We need a housing for the inner pivot of a front wishbone. It passes fore and aft through an upright frame tube, 40 mm square with a 3 mm wall, and becomes part of it. Take the tube's centre as datum.

Each end of the housing takes a flanged plain bush: 20 mm outside, 18 mm bore, 17 mm long including a flange of 26 × 1 mm. The wishbone turns in these bushes by 8° each way and straddles the housing, so its length is yours to choose.

Hard braking pushes fore and aft on the wishbone's outer pivot with 2.6 kN, 235 mm out from the datum. The housing has to resist the twist. Road dirt and water reach it. The volume is 40 a year.

The twist is 2,600 × 0.235 = 611 N m, and only the distance between the bushes resists it. In a sleeve no longer than the tube is wide, their middles would be 24 mm apart and each would carry 25 kN. At 104 mm they are 88 mm apart and carry 6.9 kN.

Each end then stands 32 mm out of the tube. At the tube's face the bending is 6.9 kN × 24 mm = 166 N m. With 26 mm outside and a 20 mm bore that makes about 148 MPa, so weldable S235 is enough. The 26 mm also backs the whole of the bush's flange.

It is faced, drilled and reamed from bright bar, one bore right through, with a 0.5 mm lead-in at each end for pressing. The bushes reach only 16 mm in, which leaves another 16 mm between them and the weld at the tube's face. S235 rusts in road dirt and water, so the housing is painted with the frame after welding; the bore and both end faces are masked, since the bushes seat there.

The part in build123d (millimetres):

```python
"""Tower sleeve. Takes a flanged bush in each end. The origin is the frame tube's centre; z runs fore and aft."""

import math
from build123d import *

SLEEVE_D = 26
LONG_SLEEVE = 104
PIVOT_BUSH = (18, 20, 17, 26)
ADD = Mode.ADD


def sin(degrees):
    return math.sin(math.radians(degrees))


def tan(degrees):
    return math.tan(math.radians(degrees))


def rounded(points):
    """A polygon's face; a third number rounds that corner."""
    corners, edges = [], []
    for a, b, c in zip([points[-1], *points], points, [*points[1:], points[0]]):
        corner, radius = Vector(*b[:2]), b[2] if len(b) > 2 else 0
        back, ahead = ((Vector(*p[:2]) - corner).normalized() for p in (a, c))
        half = back.get_angle(ahead) / 2
        corners.append([corner + back * radius / tan(half), corner + (back + ahead).normalized() * (radius / sin(half) - radius), corner + ahead * radius / tan(half)] if radius > 0 else [corner])
    for this, following in zip(corners, [*corners[1:], corners[0]]):
        edges += [Edge.make_three_point_arc(*this)] if len(this) > 1 else []
        edges += [Edge.make_line(this[-1], following[0])] if (following[0] - this[-1]).length > 1e-6 else []
    return Face(Wire(edges))


def turned(profile, mode=ADD, place=Location()):
    """Revolves a profile of (radius, z) about the z axis of a place."""
    plane = Plane(place)
    return revolve(place * (Plane.XZ * (profile if isinstance(profile, Face) else rounded(profile))), Axis(plane.origin, plane.z_dir), mode=mode)


def sleeve(bore, d, start, end, lead_in=0):
    inner = [(bore / 2, start + lead_in), (bore / 2 + lead_in, start)] if lead_in else [(bore / 2, start)]
    return [*inner, (d / 2, start), (d / 2, end), *((r, start + end - z) for r, z in inner[::-1])]


length = LONG_SLEEVE

with BuildPart() as part:
    turned(sleeve(PIVOT_BUSH[1], SLEEVE_D, -length / 2, length / 2, 0.5))

result = part.part
```
